- Seals and grips a round cable where it enters a plastic cover.
- Cable: 6.8 mm outside.
- Seat in the cover: a cone 12 mm across at its mouth, 7.9 mm at its foot and 4 mm deep, 27° to the axis.
- On top: a flat plate with a 7.4 mm hole round the cable. Two screws pull it down flush with the mouth of the seat.
- The bush goes on the cable before the plugs are fitted.
- It must keep out dust and water jets, and hold against light tugs on the cable.
- Warm surroundings, below 96 °C.

Rubber hardly changes its volume, so the free shape has to be taller and slimmer than its seat. The bush stands 4.7 mm high in a 4 mm seat. The plate shortens it by 15 %, and it spreads against cone and cable. By volume it fills about 94 % of the room round the cable, so the plate can still come down flush.

The lower flank has the seat's own 27° and is 0.15 mm larger in radius all along, so this whole flank bears first. The widest ring is 10 mm across; above it the bush narrows to 9 mm, which leaves space to bulge.

The bore is 6.6 mm, a light grip on a 6.8 mm cable, and opens to 6.8 mm at both ends for threading on. NBR is soft enough for this and stands the temperature. It is pressed in a mould parted at the widest ring, so neither half has an undercut outside.

The part in OpenSCAD (millimetres):

```openscad
// Cable bush. A soft rubber cone; the clamp presses it 15 % shorter, until it all but fills its seat and grips the cable.

$fn = 96;

SEAT_ANGLE = 26;
ENCODER_CABLE_D = 6.8;
BUSH_SEAT_D = 12;
BUSH_CONE = SEAT_ANGLE + 1;
BUSH_ROOM = 4;
BUSH_D = 10;
BUSH_TOP_D = 9;
BUSH_SQUEEZE = 0.7;
BUSH_NIP = 0.15;
GROMMET_GRIP = 0.2;

BUSH_FOOT_R = BUSH_SEAT_D / 2 - BUSH_ROOM * tan(BUSH_CONE);

bore = (ENCODER_CABLE_D - GROMMET_GRIP) / 2;
foot = BUSH_FOOT_R + BUSH_NIP;
top = BUSH_ROOM + BUSH_SQUEEZE;

rotate_extrude()
    polygon([
        [bore + 0.1, 0],
        [foot, 0],
        [BUSH_D / 2, (BUSH_D / 2 - foot) / tan(BUSH_CONE)],
        [BUSH_TOP_D / 2, top],
        [bore + 0.1, top],
        [bore, top - 1],
        [bore, 1]
    ]);
```
